A stepping motor drives a wafer slide through one pair of gears, and this is the gear on its shaft. All distances are from the motor's mounting face, along the shaft.

The shaft is 6.35 mm in diameter and ends at 20.6 mm. From 5 mm outward it has two flats at right angles, each 2.9 mm from the axis. The motor's pilot ends at 1.6 mm.

The mating wheel is brass, with 70 teeth of module 0.5 and 20° pressure angle. Its axis is 24.5 mm away and its teeth lie between 12 and 16 mm. The motor must turn 2.5 times for each turn of the wheel.

The torque is 0.2 N m running and 0.4 N m at most, in both directions, at up to 375 rpm. The motor is fitted with this gear already on it, through a 38 mm hole. It works dry in a cleanroom. We need 60 a year.

A 2.5:1 reduction to 70 teeth takes 28 teeth, and the two pitch radii, 7 and 17.5 mm, add up to the 24.5 mm between the axes. The pinion is turned and hobbed from 303 stainless steel, which needs no coating in a cleanroom and cuts freely.

At 0.4 N m the tooth force is 0.4 / 0.007 = 57 N. On the wheel's 4 mm of face that bends a tooth with 57 / (4 x 0.5 x 0.35) = 81 MPa. The pinion's own face is 6 mm wide and overlaps the wheel by 0.5 mm on the motor's side and 1.5 mm on the other, so small errors along the shaft cost no contact.

A 6 mm hub takes two M3 set screws, one on each flat, so the drive does not rely on friction in either direction. The hub is 12.5 mm across, just under the 12.75 mm root circle, so the hob runs out over it.

The model, in CadQuery:

```python
"""Pinion. z = 0 is the hub's end, 5.5 mm from the motor's mounting face; z runs outward along the shaft."""

import math
import cadquery as cq

MOTOR_SHAFT = 6.35


def polar(radius, angle):
    return radius * math.cos(math.radians(angle)), radius * math.sin(math.radians(angle))


MODULE = 0.5
PINION_TEETH = 28
BACKLASH = 0.05
PINION_HUB, PINION_HUB_D, PINION_FACE = 6, 12.5, 6


def tooth_gaps(teeth, z, height):
    """The gaps between involute teeth of 20 degrees; one tooth lies on +x."""
    pitch_r, pressure = MODULE * teeth / 2, math.radians(20)
    base_r, tip_r, root_r = pitch_r * math.cos(pressure), pitch_r + MODULE, pitch_r - 1.25 * MODULE

    def half(r):
        roll = math.acos(min(base_r / r, 1))
        return math.degrees((math.pi * MODULE / 2 - BACKLASH) / (2 * pitch_r) + math.tan(pressure) - pressure - math.tan(roll) + roll)

    right, left = [
        [polar(r, s * (180 / teeth - half(r))) for r in (root_r, pitch_r, tip_r + 0.1)]
        for s in (-1, 1)
    ]
    gap = (
        cq.Workplane("XY", origin=(0, 0, z))
        .moveTo(*right[0])
        .threePointArc(right[1], right[2])
        .lineTo(*left[2])
        .threePointArc(left[1], left[0])
        .close()
        .extrude(height)
    )
    return cq.Workplane("XY").polarArray(0, 180 / teeth, 360, teeth).eachpoint(gap.val())


def gear_radius(teeth):
    return MODULE * (teeth + 2) / 2


def pinion_profile():
    hole, hub, tip, length = MOTOR_SHAFT / 2, PINION_HUB_D / 2, gear_radius(PINION_TEETH), PINION_HUB + PINION_FACE
    return [(hole, 0), (hub - 0.3, 0), (hub, 0.3), (hub, PINION_HUB), (tip, PINION_HUB), (tip, length), (hole, length)]


pinion = (
    cq.Workplane("XZ")
    .polyline(pinion_profile())
    .close()
    .revolve(360, (0, 0, 0), (0, 1, 0))
    .cut(tooth_gaps(PINION_TEETH, PINION_HUB, PINION_FACE))
)
pinion = pinion.cut(
    cq.Workplane("YZ", origin=(PINION_HUB_D / 2, 0, PINION_HUB / 2)).circle(3 / 2).extrude(-4)
).cut(
    cq.Workplane("XZ", origin=(0, PINION_HUB_D / 2, PINION_HUB / 2)).circle(3 / 2).extrude(4)
)

result = pinion
```
